A curtain robot drives itself along a rod with a rubber-tyred wheel of 23 mm diameter, and this part joins the tyre to its steel shaft, which is 5 mm thick with a flat 0.4 mm deep. It carries 46 N from the rod, 71 N at worst, and a torque of up to 0.33 N m in both directions, and the tyre needs at least 2.5 mm of rubber everywhere. From the wheel's middle there is room for 11.7 mm toward an oil-filled gear, set with retaining compound, and 12 mm toward the fixed collar round a bearing's seat; 200,000 wheels are built each year.

Oil and retaining compound sit right beside this part, and many plastics crack when they meet them under stress. PA6-GF30 bears both and is stiff enough. I mould it straight onto the shaft, so there is no fit to control, and the flat carries the torque.

The drum is 16 mm across and 22.8 mm long, which leaves 0.3 mm to the gear. Eight ridges stand 0.7 mm proud and key the tyre. At peak they share 0.33/0.008 = 41 N, about 5 N each, and 2.8 mm of rubber still covers them.

A solid drum would sink and warp, so it is hollowed from both ends. A sleeve round the shaft, six spokes, an outer rim and a 1.8 mm web in the middle remain, all of similar thickness. The drum and its hollows taper by 1° from the middle, where the mould parts.

The model, in build123d:

```python
"""Wheel hub."""

import math
from build123d import *

SIDES = (-1, 1)
WALL = 1.8
WHEEL_W = 22.8
HUB_D, HUB_KEYS, HUB_SPOKES = 16, 8, 6
SHAFT_D = 5
SHAFT_FLAT = 2.1
RIB = 1.6


def rectangle(a0, a1, b0, b1, radius=0):
    with BuildSketch() as sketch:
        with Locations(((a0 + a1) / 2, (b0 + b1) / 2)):
            Rectangle(abs(a1 - a0), abs(b1 - b0))
        if radius:
            fillet(sketch.vertices(), radius)
    return sketch.sketch


def d_section(diameter, flat):
    """A round with one flat, which faces +x."""
    with BuildSketch() as sketch:
        Circle(diameter / 2)
        add(rectangle(flat, diameter, -diameter, diameter), mode=Mode.SUBTRACT)
    return sketch.sketch


def prism(outline, axis, start, end, angle=0):
    """An outline in (y, z), (x, z) or (x, y), extruded along "x", "y" or "z" and narrowing by the draft angle as it goes."""
    plane, way = {"x": (Plane.YZ.offset(start), (1, 0, 0)), "y": (Plane.XZ.offset(-start), (0, 1, 0)), "z": (Plane.XY.offset(start), (0, 0, 1))}[axis]
    way = Vector(way) * math.copysign(1, end - start)
    solids = []
    for face in outline.faces():
        with BuildPart() as solid:
            extrude(plane * face, amount=abs(end - start), dir=way)
            if angle:
                draft(solid.faces().filter_by(lambda f: abs(f.normal_at().dot(way)) < 0.5), Plane(plane.origin, z_dir=way), angle)
        solids += solid.solids()
    return Part(solids)


def pad(*sizes):
    add(prism(*sizes))


def pocket(*sizes):
    add(prism(*sizes), mode=Mode.SUBTRACT)


def hub_section():
    """The drum, with ridges that key the tyre."""
    with BuildSketch() as drum:
        Circle(HUB_D / 2)
        with PolarLocations(HUB_D / 2 - 0.2, HUB_KEYS):
            Rectangle(1.8, 1.8)
    return drum.sketch


def hub_blank():
    with BuildPart() as blank:
        for s in SIDES:
            pad(hub_section(), "z", 0, s * WHEEL_W / 2, 1)
    return blank.part


with BuildSketch() as cells:
    Circle(HUB_D / 2 - RIB)
    Circle(SHAFT_D / 2 + RIB, mode=Mode.SUBTRACT)
    with PolarLocations(HUB_D / 4, HUB_SPOKES):
        Rectangle(HUB_D / 2, 1.1, mode=Mode.SUBTRACT)
with BuildPart() as hub:
    add(hub_blank())
    for s in SIDES:
        pocket(cells.sketch, "z", s * WHEEL_W / 2, s * WALL / 2, 1)
    pocket(d_section(SHAFT_D, SHAFT_FLAT), "z", -WHEEL_W / 2, WHEEL_W / 2)

result = hub.part
```
